Inside a column's channel, 40 mm wide with 6 mm corner radii at its floor, this piece carries a sensor's arm up and down, and it lands on the floor at its lowest. A guide block behind it, 32 × 59 mm with M3 threads 4 mm deep on a 25 mm square, leaves 16 mm to the column's front. The arm's end, 8 mm thick and 65 mm high, covers 0 to 8 mm right of the channel's middle, with M4 threads 10 and 55 mm up. A loose clamping shoe, 43.94 × 10 × 4 mm, rides along against the right wall, centred 28 mm up and 10.5 mm behind the front. A lifting screw, in the channel's middle and 8 mm behind the front, hangs the piece by a foot, 8 mm across and 3 mm thick, under a plate with two M3 screws 26 mm apart. A knock of 100 N, 227 mm ahead of the front, twists the arm with 22.7 N·m. Twenty a year.

Six neighbours meet here, so the slider is one block milled from 6061 flat bar: 39 × 16 × 65 mm. That leaves 0.5 mm to each channel wall. The lower corners have the channel's 6 mm radius, so it lands flat.

A groove 8.2 mm wide and 2 mm deep squares the arm. The arm's M4 screws come from behind with their heads sunk 4.5 mm, because the guide block covers them. The guide's M3 screws come from the front, sunk so that 16 mm screws enter 3.5 mm of the 4 mm thread. At the guide block, 16 mm behind the front, the knock twists with 100 × 0.243 = 24.3 N·m and pulls two of them with 24.3 / 0.025 / 2 = 486 N each. It pulls the arm's two screws harder, as they sit only 4 mm from the arm's edge: 22.7 / 0.004 / 2 = 2,838 N each. They are of class 12.9, where an M4 bears 8.5 kN, so they hold.

The shoe's pocket is 4 mm deep. The shoe stands 0.5 mm out of it against the wall and keeps 0.5 mm behind, so clamping it doesn't push the slider sideways. The pocket fits closely only along the travel.

On top, an 8.5 mm seat, 3.25 mm deep, lets the screw's foot turn.

CAD program (build123d, mm):

```python
"""Slider."""

from build123d import *

PITCH = {3: 0.5, 4: 0.7, 5: 0.8, 6: 1, 8: 1.25}
TAP_DRILL = {3: 2.5, 4: 3.3, 5: 4.2, 6: 5, 8: 6.8}
CLEAR = {3: 3.4, 4: 4.5, 5: 5.5, 6: 6.6, 8: 9}
COUNTERBORE = {3: 6.5, 4: 7.5, 5: 9.5, 6: 11}
LEAD_IN = 0.5  # chamfer of bores, spigots and shaft ends


def grid(across, along, x=0, y=0):
    """The four corners of a rectangle about x, y."""
    return [(x + i * across / 2, y + j * along / 2) for i in (-1, 1) for j in (-1, 1)]


def shifted(spots, by):
    return [(x + by[0], y + by[1]) for x, y in spots]


RAIL_15 = dict(width=15, high=10, waist=12.6, pitch=40, top=16, gap=4, block_w=32, block_l=58.8, steel_l=43.4, holes=(25, 25), deep=4)
PLATE_SINK = 4.5
CHANNEL_W = 40
CHANNEL_D = 32
CHANNEL_R = 6
SLIDER_W, SLIDER_H, SLIDER_GRIP = 39, 65, 12.5
SLIDER_T = CHANNEL_D - RAIL_15["top"]
LOCK_Y = 10.5
LOCK_Z = 28
SHOE_L = 44
SHOE_W = 10
SHOE_T = 4
SHOE_R = 3.5
SHOE_FLOAT = 0.5
ARM_T = 8
ARM_LET = 2
ARM_SCREWS = (10, 55)
ROD_D = 8
ROD_FOOT = 3
ROD_PLAY = 0.5
KEEPER_HOLES = [(-13, 0), (13, 0)]
SINKING = (Align.CENTER, Align.CENTER, Align.MAX)
UP = (0, 0, 1)
RIGHT = (1, 0, 0)
REAR = (0, 1, 0)
FRONT = (0, -1, 0)


def at(x, y, z, out=UP, along=None):
    """A place whose z points out and whose x points along."""
    return Plane((x, y, z), x_dir=along or (REAR if out[0] else RIGHT), z_dir=out).location


def on(z, spots, out=UP):
    return [at(x, y, z, out) for x, y in spots]


def tapped(places, m, deep=None, through=None, fine=None):
    """Threads at their major diameter; a blind one is drilled two pitches deeper."""
    with Locations(*places):
        CounterSinkHole(m / 2, m / 2 + 0.2, deep or through, 90)
        if deep:
            Cylinder((round(m - fine, 1) if fine else TAP_DRILL[m]) / 2, deep + 2 * PITCH[m], align=SINKING, mode=Mode.SUBTRACT)


def counterbored(places, m, sink, through):
    with Locations(*places):
        CounterBoreHole(CLEAR[m] / 2, COUNTERBORE[m] / 2, sink, through)


def bored(places, d, deep, lead_in=LEAD_IN):
    with Locations(*places):
        CounterSinkHole(d / 2, d / 2 + lead_in, deep, 90)


with BuildPart() as slider:
    Box(SLIDER_W, SLIDER_T, SLIDER_H, align=(Align.CENTER, Align.MIN, Align.MIN))
    fillet(slider.edges().filter_by(Axis.Y).group_by(Axis.Z)[0], CHANNEL_R)
    Box(ARM_T + 0.2, ARM_LET, SLIDER_H, align=Align.MIN, mode=Mode.SUBTRACT)  # the groove that squares the arm
    with BuildSketch(Plane.YZ.offset(CHANNEL_W / 2 - SHOE_T - SHOE_FLOAT)):  # the lock shoe's pocket, open to the back
        with Locations((LOCK_Y - SHOE_W / 2 - SHOE_FLOAT, LOCK_Z)):
            RectangleRounded(SLIDER_T, SHOE_L, SHOE_R, align=(Align.MIN, Align.CENTER))
    extrude(amount=SHOE_T + SHOE_FLOAT, mode=Mode.SUBTRACT)
    counterbored([at(x, 0, z, FRONT) for x, z in grid(*RAIL_15["holes"], 0, SLIDER_H / 2)], 3, SLIDER_T - SLIDER_GRIP, SLIDER_T)
    counterbored([at(ARM_T / 2, SLIDER_T, z, REAR) for z in ARM_SCREWS], 4, PLATE_SINK, SLIDER_T)
    bored([at(0, SLIDER_T / 2, SLIDER_H)], ROD_D + ROD_PLAY, ROD_FOOT + ROD_PLAY / 2)
    tapped(on(SLIDER_H, shifted(KEEPER_HOLES, (0, SLIDER_T / 2))), 3, 7)

result = slider.part
```
